- Carries the magnets of a robot joint's motor and turns its reducer; a cable tube runs through its middle. 1,600 a year.
- Datum: the joint's output face, z rearward, in mm.
- Ball bearings 30 x 42 x 7 at z 37.5 to 44.5 and 66 to 73. The front one is already in the housing when the rotor slides in from the rear.
- Magnet ring: bore 33, z 49 to 65. It enters the stator over the last 16 mm of travel.
- Reducer input: bore 30, z 20 to 35. Brake hub: bore 28, z 77 to 91.
- Grease seal: lip on 25 mm at z 13 to 14.
- Encoder ring: bore 26, on a 0.5 mm shim, underside at z 91.5.
- Tube: 21.94 mm, guided by a bush 24 mm outside and 10 long, ending at z 94.
- Torque 6.5 N·m peak, both ways; brake 3.5 N·m; 1,780 rpm.
- Free room: z 10 to 95, where a 28 mm shim under the tube's own encoder ring begins.

The tube sets the bore: 23 mm leaves about 0.5 mm all round. That leaves 3.5 mm of wall under the reducer input, and a standard key for 30 mm would cut 4 mm deep. So torque goes through one milled flat at each end, 13 mm from the axis. On the input flat, 6.5 N·m presses with roughly 23 MPa at the edge, which is little for steel.

I turn the shaft from 42CrMo4 bar, bought quenched and tempered, because the walls fall to 1 mm at the seal nose and at the encoder seat.

The front journal is 24.5 mm long. It is therefore fully inside its bearing before the magnets reach the stator and pull sideways. It measures 29.98 mm, for retaining compound; the rear one is 30.01 mm, for a press fit. A 37 mm collar stops the magnet ring at z 49, and a shoulder at z 91 sets the height of the encoder ring's shim. The rear end is bored to 24 mm for the bush.

The part in FreeCAD (millimetres):

```python
"""Rotor shaft."""

import FreeCAD as App
import Part
from FreeCAD import Vector

FIT = 0.03
PRESS = 0.02  # half of it goes on the rear journal
BOND = 0.02  # off the front journal, for retaining compound
LEAD = 0.5  # lead-in chamfer
WEB_Z = 36
SHOULDER_Z = 37.5
CARRIER_Z = 19
BALL_BORE = 30
BALL_W = 7
REAR_BALL_Z = 66
STATOR_Z = 49
ROTOR_BORE = 33
PLATE_Z = 76
SHAFT_BORE, SHAFT_END, BRAKE_HUB_D, SHAFT_FLAT, ENCODER_SEAT_D = 23, 94, 28, 13, 26
SHAFT_NOSE_D = 25
SHAFT_NOSE_Z = 11
GUIDE_D = 24
GUIDE_L = 10
BRAKE_HUB_END = 91


def contour(outside, inside):
    """Half section of a turned piece as (radius, z), from rows of (diameter, z) or (diameter, z, chamfer)."""
    rows = [*outside, *reversed(inside)]
    corners = [Vector(d / 2, z, 0) for d, z, *_ in rows]
    points = []
    for k, row in enumerate(rows):
        here, beside = corners[k], (corners[k - 1], corners[(k + 1) % len(rows)])
        points += [here + (other - here).normalize() * row[2] for other in beside] if len(row) > 2 else [here]
    return [(p.x, p.y) for p in points]


def half_section(outside, inside):
    points = [Vector(r, 0, z) for r, z in contour(outside, inside)]
    return Part.Face(Part.makePolygon(points + points[:1]))


BALL_Z = SHOULDER_Z
SHAFT_Z, BRAKE_HUB_Z, JOURNAL_D = CARRIER_Z + 1, PLATE_Z + 1, BALL_BORE + PRESS / 2
FRONT_JOURNAL_D = BALL_BORE - BOND  # so long that the bearing guides it before the magnets enter the stator
SHAFT_OUTSIDE = [(SHAFT_NOSE_D, SHAFT_NOSE_Z, LEAD), (SHAFT_NOSE_D, SHAFT_Z), (FRONT_JOURNAL_D, SHAFT_Z, LEAD), (FRONT_JOURNAL_D, BALL_Z + BALL_W), (ROTOR_BORE, BALL_Z + BALL_W), (ROTOR_BORE, STATOR_Z - 3),
                 (ROTOR_BORE + 4, STATOR_Z - 3, LEAD), (ROTOR_BORE + 4, STATOR_Z, 0.3), (ROTOR_BORE - FIT, STATOR_Z), (ROTOR_BORE - FIT, REAR_BALL_Z, 0.3), (JOURNAL_D, REAR_BALL_Z), (JOURNAL_D, BRAKE_HUB_Z, 0.3),
                 (BRAKE_HUB_D - FIT, BRAKE_HUB_Z), (BRAKE_HUB_D - FIT, BRAKE_HUB_END, 0.3), (ENCODER_SEAT_D - FIT, BRAKE_HUB_END), (ENCODER_SEAT_D - FIT, SHAFT_END, 0.3)]
SHAFT_INSIDE = [(SHAFT_BORE, SHAFT_NOSE_Z), (SHAFT_BORE, SHAFT_END - GUIDE_L), (GUIDE_D, SHAFT_END - GUIDE_L), (GUIDE_D, SHAFT_END, 0.3)]
SHAFT_FLATS = [(SHAFT_Z, WEB_Z), (BRAKE_HUB_Z, BRAKE_HUB_END)]  # for the reducer's input and the brake's hub


def make_rotor_shaft():
    shaft = half_section(SHAFT_OUTSIDE, SHAFT_INSIDE).revolve(Vector(0, 0, 0), Vector(0, 0, 1), 360)
    for z0, z1 in SHAFT_FLATS:
        shaft = shaft.cut(Part.makeBox(5, BALL_BORE, z1 - z0, Vector(SHAFT_FLAT, -BALL_BORE / 2, z0)))
    return shaft.removeSplitter()


result = make_rotor_shaft()
Part.show(result)
```
